This gear turns a micro servo's horn and its angle sensor. Heights are from the fixed seat that it runs on, 3 mm across. A cover's thrust face lies at 2.93, with a 4.25 mm bore from there to 3.63, and leaves a room 6.85 mm wide round the teeth. The driving pinion has 8 teeth of module 0.3 at 25°, 3.15 mm over tips, 4.3 mm away; the step is 2.5:1. The sensor's 1.3 mm shaft, with a flat 0.35 mm from its axis, rises to 2.53, floats 0.15 endways and must follow without play. Horns have 20 spline teeth, 3.8 mm outside, and a 1.4 mm self-tapping screw that enters 2.8 mm; the top may reach 9.5. Two fixed stop faces, 85° either side of the line to the pinion, reach up to -0.12 and must allow 160°. Stall is 0.088 N·m, with 8.8 N sideways on the horn. Yearly need: 200,000.

Teeth, journal, spline and stop have to keep their angles to one another, so they are one moulding. Glass-filled PBT takes the load: the teeth carry 0.088 / 0.003 = 29 N, about 78 MPa at their roots against 135.

The 2.5:1 step gives 20 teeth, and a 2.87 mm face fills the height between the thrust faces. A 4.19 mm collar runs in the cover with 0.06 mm of play. The spline above it is 2.9 mm long, chamfered for the horn; at its root stall twists it to about 11 MPa.

A 30° lug hangs 1.1 mm below the teeth, which leaves 160° between the stops.

The sensor's socket is 2.5 mm deep. Three small ribs crush against the shaft and hold flat on flat. From the top, a 1.2 mm pilot goes 3.4 mm down for the screw and leaves 1.1 mm of solid plastic above the socket.

The gate sits in a dimple in the spline's end, 1.2 mm from the axis, where the horn covers it.

The part in FreeCAD (millimetres):

```python
"""Output gear. Origin on the underside of the teeth, 0.03 above the seat; the stop lug lies on +x.

Heights in the case, such as DECK_TOP, OUTPUT_Z and SPLINE_TOP, are from its underside, 15.47 below the seat.
"""

import math
import FreeCAD as App
import Part
from FreeCAD import Vector

WALL = 0.6
TURRET_TOP = 19.1
CRUSH, CRUSH_RIB_D, CRUSH_RIB_ANGLES = 0.1, 0.3, (100, 180, 260)  # the ribs in the sensor's socket flatten, and take up any scatter
PIN_SLIP = 0.01
COLLAR_RUN = 0.06  # a moulded collar in a reamed bore; unloaded, the sensor's shaft, which runs in the seat with 0.02 of play, holds the output closer
LEAD_IN = 0.1
END_FLOAT = 0.03  # at each thrust face
PAD_H = 0.1
GATE_D = 0.8
GATE_DEPTH = 0.12
MOTOR_L = 10
MOTOR_FOOT = 0.65
DECK_TOP = MOTOR_FOOT + MOTOR_L
MESHES = (  # module, centres, teeth, shifts, tips, backlash
    (0.2, 3.8, (9, 29), (0.2, -0.2), (2.25, 6.1), 0.03),
    (0.2, 4.2, (10, 32), (0.2, -0.2), (2.45, 6.7), 0.03),
    (0.2, 4.2, (10, 32), (0.2, -0.2), (2.45, 6.7), 0.02),
    (0.25, 4.2, (9, 25), (0.1, -0.3), (2.75, 6.55), 0.02),
    (0.3, 4.3, (8, 20), (0.4, -0.05), (3.15, 6.65), 0.02),
)
WHEEL = 1
PRESSURE_ANGLE = 25
TIP_CLEARANCE, ROOT_ROUND = 0.15, 0.3  # in modules
WHEEL_FACES = (0.6, 0.75, 0.75, 1.5)
WHEEL_GAP = 0.25
TURRET_CEILING = TURRET_TOP - WALL
OUTPUT_Z = DECK_TOP + 5 * WHEEL_GAP + sum(WHEEL_FACES)
OUTPUT_FACE = TURRET_CEILING - PAD_H - END_FLOAT - OUTPUT_Z
JOURNAL_D, COLLAR_TOP = 4.25, 19.6
COLLAR_D = JOURNAL_D - COLLAR_RUN
SPLINE_TEETH, SPLINE_D, SPLINE_ROOT_D, SPLINE_LAND, SPLINE_TOP, SPLINE_CHAMFER = 20, 3.8, 3.45, 0.14, 22.5, 0.2
SPLINE_GATE_R = 1.2  # under the horn, on the side of the working teeth
HORN_PILOT_D, HORN_PILOT_DEPTH = 1.2, 3.4  # for a 1.4 self-tapping horn screw that enters 2.8
SOCKET_DEPTH = 2.5
LUG_R0, LUG_R1, LUG_ANGLE, LUG_H = 1.65, 3.1, 30, 1.1
POT_SHAFT_D, POT_SHAFT_FLAT = 1.3, 0.35


def polar(radius, angle, z=0):
    return Vector(radius * math.cos(math.radians(angle)), radius * math.sin(math.radians(angle)), z)


def toothed(mesh, which):
    """Involute outline of a mesh's pinion or wheel, with rounded roots and one tooth on +x."""
    module, centres, all_teeth, shifts, tips, backlash = mesh
    teeth, shift = all_teeth[which], shifts[which]
    pitch_r = module * teeth / 2
    base_r = pitch_r * math.cos(math.radians(PRESSURE_ANGLE))
    tip_r, root_r = tips[which] / 2, centres - tips[1 - which] / 2 - module * TIP_CLEARANCE
    foot_r = root_r + ROOT_ROUND * module
    start_r = max(base_r, foot_r)

    def involute(r):
        angle = math.acos(min(base_r / r, 1))
        return math.tan(angle) - angle

    def half(r):
        thickness = math.pi / 2 + 2 * shift * math.tan(math.radians(PRESSURE_ANGLE)) - backlash / module / 2
        return math.degrees(thickness / teeth + involute(pitch_r) - involute(r))

    radii = [start_r + (tip_r - start_r) * (k / 4) ** 1.5 for k in range(5)]
    step = 360 / teeth

    def flank(at, side):
        """Edges of one side of a tooth, from foot to tip."""
        edges = []
        if start_r > foot_r:
            edges.append(Part.LineSegment(polar(foot_r, at + side * half(start_r)), polar(start_r, at + side * half(start_r))).toShape())
        curve = Part.BSplineCurve()
        curve.interpolate([polar(r, at + side * half(r)) for r in radii])
        edges.append(curve.toShape())
        return edges

    outline = []
    for at in (k * step for k in range(teeth)):
        outline += flank(at, -1)
        outline.append(Part.Arc(polar(tip_r, at - half(tip_r)), polar(tip_r, at), polar(tip_r, at + half(tip_r))).toShape())
        outline += flank(at, 1)[::-1]
        outline.append(Part.Arc(polar(foot_r, at + half(start_r)), polar(root_r, at + step / 2), polar(foot_r, at + step - half(start_r))).toShape())
    return Part.Face(Part.Wire(outline))


def flatted(d, flat, length):
    """A shaft, or its socket, with a flat on +x."""
    return Part.makeCylinder(d / 2, length).cut(Part.makeBox(d, 2 * d, length, Vector(flat, -d, 0)))


collar, tip = COLLAR_TOP - OUTPUT_Z, SPLINE_TOP - OUTPUT_Z
step, land = 360 / SPLINE_TEETH, math.degrees(SPLINE_LAND / SPLINE_D)

points = [polar(d / 2, k * step + a, collar) for k in range(SPLINE_TEETH) for d, a in ((SPLINE_D, -land), (SPLINE_D, land), (SPLINE_ROOT_D, step / 2 - land), (SPLINE_ROOT_D, step / 2 + land))]
spline = Part.Face(Part.makePolygon(points + points[:1])).extrude(Vector(0, 0, tip - collar))

# lead-in for the horn
points = [
    Vector(SPLINE_D / 2 - 2 * SPLINE_CHAMFER, 0, tip + SPLINE_CHAMFER),
    Vector(SPLINE_D / 2 + SPLINE_CHAMFER, 0, tip - 2 * SPLINE_CHAMFER),
    Vector(SPLINE_D / 2 + SPLINE_CHAMFER, 0, tip + SPLINE_CHAMFER),
]
lead_in = Part.Face(Part.makePolygon(points + points[:1])).revolve(Vector(0, 0, 0), Vector(0, 0, 1), 360)
spline = spline.cut(lead_in)

journal = Part.makeCylinder(COLLAR_D / 2, collar)
journal = journal.makeChamfer(LEAD_IN, [e for e in journal.Edges if e.CenterOfMass.z > OUTPUT_FACE])

wheel = toothed(MESHES[4], WHEEL).extrude(Vector(0, 0, OUTPUT_FACE))

# stop lug
lug = Part.makeCylinder(LUG_R1, LUG_H, Vector(0, 0, -LUG_H), Vector(0, 0, 1), LUG_ANGLE)
lug.rotate(Vector(0, 0, 0), Vector(0, 0, 1), -LUG_ANGLE / 2)
lug = lug.cut(Part.makeCylinder(LUG_R0, LUG_H, Vector(0, 0, -LUG_H)))

gear = journal.multiFuse([spline, wheel, lug]).removeSplitter()

# the socket's ribs centre the shaft and hold flat on flat, without play
socket = flatted(POT_SHAFT_D + PIN_SLIP, POT_SHAFT_FLAT, SOCKET_DEPTH)
for angle in CRUSH_RIB_ANGLES:
    socket = socket.cut(Part.makeCylinder(CRUSH_RIB_D / 2, SOCKET_DEPTH, polar(POT_SHAFT_D / 2, angle)))
socket = socket.fuse(flatted(POT_SHAFT_D - CRUSH, POT_SHAFT_FLAT, SOCKET_DEPTH)).removeSplitter()
gear = gear.cut(socket)
gear = gear.cut(Part.makeCone(POT_SHAFT_D / 2 + LEAD_IN, POT_SHAFT_D / 2 - LEAD_IN, 2 * LEAD_IN))

gear = gear.cut(Part.makeCone(GATE_D / 2 - GATE_DEPTH, GATE_D / 2, GATE_DEPTH, Vector(-SPLINE_GATE_R, 0, tip - GATE_DEPTH)))
gear = gear.cut(Part.makeCylinder(HORN_PILOT_D / 2, HORN_PILOT_DEPTH, Vector(0, 0, tip - HORN_PILOT_DEPTH)))
gear = gear.cut(Part.makeCone(HORN_PILOT_D / 2, HORN_PILOT_D / 2 + LEAD_IN, LEAD_IN, Vector(0, 0, tip - LEAD_IN)))

result = gear.removeSplitter()
Part.show(result)
```
